Please design the plate that closes the underside of a robot arm's base and anchors its cables. We need 400 a year. Measure from the waist axis, with X forward.

The base has a round recess in its foot, 310 mm across and 9 mm deep, around a 270 mm opening. In the recess face are six M5 threads on a 290 mm circle, the first at 30° from X. Nothing may stand below the foot.

Two things stand on the plate, inside the base. A cable clip has one M5 hole at X −56, Y 18.5. A clamp bracket has two holes for M6 at X 76, Y ±11. They see only the pull of a twisting cable bundle. The pit below is dusty and oily.

The plate has to shut a 270 mm hole and give three screws something to bite on, with little load. A flat disc does both, so I laser-cut it from S235 and zinc plate it against rust.

It is 308 mm across, which leaves 1 mm all round in the recess and a 19 mm wide seat on the base. Six 5.5 mm holes let the M5 screws through to the base's threads. The clip's M5 and the bracket's two M6 holes are tapped straight into the plate, so no nuts hang underneath.

Thickness comes from those threads: 5 mm gives an M6 five full turns. It also leaves 4 mm of the recess free below, where the 2.75 mm button heads of the rim screws stay clear of the ground.

Laid dry on the base, metal on metal, with its screws 145 mm apart, the plate would let fine dust and oil creep in between them. So I have it fitted on an unbroken 3 mm bead of oil-resistant sealant on a 276 mm circle, just inside the screws. The six rim threads run right through the foot into the base, and the three tapped holes right through the plate, so all nine screws also get liquid threadlocker, which seals their threads. Whenever the plate comes off, it needs a new bead, and its rim screws new threadlocker.

CAD program (build123d, mm):

```python
"""Floor plate."""

import math
from collections import namedtuple
from build123d import *

Holes = namedtuple("Holes", "way level points d depth kind sink pitch", defaults=("drill", None, None))
Cycloid = namedtuple("Cycloid", "od pcd screws m body flange0 flange1 length out_d out_pcd out_screws out_m bore")
Stop = namedtuple("Stop", "way level centre r striker ends pad seat back")
CENTRE = [(0, 0)]


def polar(radius, angle, about=(0, 0)):
    return about[0] + radius * math.cos(math.radians(angle)), about[1] + radius * math.sin(math.radians(angle))


def circle_of(count, pcd, about=(0, 0), start=0):
    return [polar(pcd / 2, start + 360 * k / count, about) for k in range(count)]


def grid(us, vs):
    return [(u, v) for u in us for v in vs]


def flat_point(place, x=0, y=0):
    return tuple((place * Pos(x, y)).position)[:2]


def pad_places(stop):
    """The two pads of a stop on their face, each with its y away from the striker."""
    aside = OVERRUN + math.degrees(math.asin((stop.striker + stop.pad[1]) / 2 / stop.r))
    return [Pos(*stop.centre) * Rot(0, 0, angle + s * aside) * Pos(stop.r, 0) * Rot(0, 0, 90 - 90 * s) for angle, s in zip(stop.ends, (1, -1))]


def pad_taps(stop):
    return Holes(stop.way, stop.level, [flat_point(place, 0, stop.pad[1] / 2 - PAD_SCREW) for place in pad_places(stop)], 6, 14, "blind tap")


PITCH = {3: 0.5, 4: 0.7, 5: 0.8, 6: 1, 8: 1.25, 10: 1.5, 12: 1.75}
SEAT = 0.04  # milled seats over 100 across are cut to the middle of H8
LEAD_IN, SEAL_LEAD_IN = 0.5, (2.2, 20)  # for a 3 mm O-ring: length, degrees
RANGES = dict(J1=(-155, 155), J2=(-140, 65), J3=(-75, 110), J4=(-180, 180), J5=(-115, 115), J6=(-360, 360))
ARM_PIN = 8
WAIST_GEAR = Cycloid(250, 230, 12, 12, 208, 30, 55, 73, 176, 140, 10, 12, 72)
OVERRUN = 2
PAD_SCREW = 9.5
DOWEL_D = 6
HOLDER_PITCH = 30
HOLDER_HIGH = 50
TRUNK_D = 22
CLIP_BAND = 2.3
CLIP_EYE = 7.5
BRACKET_T = 5
RIM_SLANT = 45
BRACKET_MID = 42


def clip_axis(d):
    """From a P-clip's screw to the middle of its bundle."""
    return 0, -d / 2 - CLIP_EYE, d / 2 + CLIP_BAND


def bracket_holes(mid):
    return dict(foot=Holes("+Z", BRACKET_T, grid((-26,), (-11, 11)), 6.6, BRACKET_T),
                holder=Holes("+X", 0, grid((0,), (mid - HOLDER_PITCH / 2, mid + HOLDER_PITCH / 2)), 5, BRACKET_T, "tap"))


BRACKET_HOLES = dict(bracket_holes(BRACKET_MID), slanted=Holes("+X", 0, circle_of(2, HOLDER_PITCH, (0, BRACKET_MID), 90 + RIM_SLANT), 5, BRACKET_T, "tap"))
FOOT_T = 22
BASE_H = 283
BASE_WALL = 10
DECK_UNDER = 208
WELL_FLOOR = 230
WAIST_Z = 232
BOX_FACE = -280
BOX_H = 190
PANEL_Z = 101
FLOOR_D = 308
FLOOR_T = 5
FLOOR_RECESS = 9
FLOOR_CLIP_X = -56
TRUNK_BRACKET = Rot(0, 0, 180) * Pos(-HOLDER_HIGH, 0, FLOOR_RECESS)  # its clamp stands on the waist's axis
TUBE_PILOT = 56
WAIST_STOP = Stop("+Z", WELL_FLOOR, (0, 0), 141, 30, [180 + a for a in RANGES["J1"][::-1]], (28, 30, 48), 38, None)
WAIST_ZERO = [(-176, 0)]
DRAIN_Z, DRAIN_R = 219, (48, 170)  # the old grease leaves from under the waist reducer
PANEL_SCREWS = grid((-107, 0, 107), (-72, 72))
BASE_HOLES = dict(
    pilot=Holes("+Z", WAIST_Z + 3, CENTRE, WAIST_GEAR.out_d + SEAT, 3, "bore"),
    tube_bore=Holes("+Z", WAIST_Z, CENTRE, TUBE_PILOT, WAIST_Z - DECK_UNDER, "bore"),
    dowel=Holes("+Z", WAIST_Z, [(-WAIST_GEAR.out_pcd / 2, 0)], DOWEL_D, 9, "blind ream"),
    anchors=Holes("+Z", FOOT_T - 1, grid((-155, 155), (-155, 155)), 22, FOOT_T - 1, sink=(40, 1)),  # M20 anchor bolts
    buffers=pad_taps(WAIST_STOP),
    zero=Holes("+Z", BASE_H, WAIST_ZERO, ARM_PIN, 12, "blind ream"),
    sump=Holes("+Z", WAIST_Z, [(DRAIN_R[0] - 5, 0)], 20, WAIST_Z - DRAIN_Z + 5, "face"),
    drain=Holes("+X", DRAIN_R[1], [(0, DRAIN_Z)], 10, DRAIN_R[1] - DRAIN_R[0], "port", None, 1),
    earth=Holes("+Z", BOX_H - 1, [(-250, 85)], 5, BASE_WALL - 1, "tap", (14, 1)),  # bare face for the earth lead of the site
    recess=Holes("-Z", 0, CENTRE, FLOOR_D + 2, FLOOR_RECESS, "bore"),
    floor=Holes("-Z", FLOOR_RECESS, circle_of(6, 290, start=30), 5, FOOT_T - FLOOR_RECESS, "tap"),
    pins=Holes("-Z", 0, grid((172,), (-110, 110)), 12, FOOT_T, "ream"),  # locating pins of the foundation
    levelling=Holes("-Z", 0, grid((-110, 110), (-172, 172)), 8, FOOT_T, "tap"),
    output=Holes("-Z", DECK_UNDER + 1, circle_of(WAIST_GEAR.out_screws, WAIST_GEAR.out_pcd, start=18), 13.5, WAIST_Z - DECK_UNDER - 1, sink=(20, 1)),
    tube_face=Holes("-Z", DECK_UNDER, CENTRE, 90, 1, "face"),
    tube=Holes("-Z", DECK_UNDER + 1, circle_of(4, 72, start=45), 5, 10, "blind tap"),
    panel=Holes("-X", BOX_FACE, [(y, PANEL_Z + z) for y, z in PANEL_SCREWS], 5, 12, "tap"))
FLOOR_HOLES = dict(
    rim=Holes("-Z", 0, BASE_HOLES["floor"].points, 5.5, FLOOR_T),
    clip=Holes("+Z", FLOOR_T, [(FLOOR_CLIP_X, -clip_axis(TRUNK_D)[1])], 5, FLOOR_T, "tap"),
    bracket=Holes("+Z", FLOOR_T, [flat_point(TRUNK_BRACKET, *p) for p in BRACKET_HOLES["foot"].points], 6, FLOOR_T, "tap"))
WAYS = {"+X": (1, 0, 0), "-X": (-1, 0, 0), "+Y": (0, 1, 0), "-Y": (0, -1, 0), "+Z": (0, 0, 1), "-Z": (0, 0, -1)}
UP = (Align.CENTER, Align.CENTER, Align.MIN)
CUT = Mode.SUBTRACT
PORT_THREAD = 8


def spot(way, level, point=(0, 0)):
    """A place on a face, with its z looking out of the face."""
    where = list(point[:2])
    where.insert("XYZ".index(way[1]), level)
    return Plane(where, x_dir=(0, 1, 0) if way[1] == "X" else (1, 0, 0), z_dir=WAYS[way]).location


def spun(profile, place=Location()):
    """A solid of revolution through (diameter, z) points."""
    return place * Solid.revolve(Face(Wire.make_polygon([(d / 2, 0, z) for d, z in profile])), 360, Axis.Z)


def pitch_of(holes):
    return holes.pitch or PITCH[holes.d]


def drill(*groups, frames=(Location(),)):
    """Cuts groups of holes out of the piece that is being built."""
    for h in groups:
        if h.kind == "blind tap":
            core, end = h.d - pitch_of(h), h.depth + 2 * pitch_of(h)
            profile = [(h.d, 0), (h.d, -h.depth), (core, -h.depth), (core, -end), (0, -end - 0.18 * core)]
        elif h.kind == "port":
            core = h.d - pitch_of(h)
            profile = [(h.d, 0), (h.d, -PORT_THREAD), (core, -PORT_THREAD), (core, -h.depth), (0, -h.depth - 0.18 * core)]
        elif h.kind == "blind ream":
            profile = [(h.d, 0), (h.d, -h.depth), (h.d - 0.2, -h.depth), (h.d - 0.2, -h.depth - 1), (0, -h.depth - 1 - 0.18 * h.d)]
        elif "bore" in h.kind:
            long, angle = SEAL_LEAD_IN if h.kind == "seal bore" else (LEAD_IN, 45)
            profile = [(h.d + 2 * long * math.tan(math.radians(angle)), 0), (h.d, -long), (h.d, -h.depth), (0, -h.depth)]
        else:
            profile = [(h.d, 0), (h.d, -h.depth), (0, -h.depth - 0.18 * h.d * (h.kind == "blind"))]
        mouth = [(0, h.sink[1]), h.sink, (h.sink[0], 0)] if h.sink else [(0, 0)]
        add([spun(mouth + profile, frame * spot(h.way, h.level, p)) for frame in frames for p in h.points], mode=CUT)


with BuildPart() as floor:
    Cylinder(FLOOR_D / 2, FLOOR_T, align=UP)  # fitted on a 3 mm bead of sealant on a 276 mm circle, with threadlocker on all nine screws
    drill(*FLOOR_HOLES.values())

result = floor.part
```
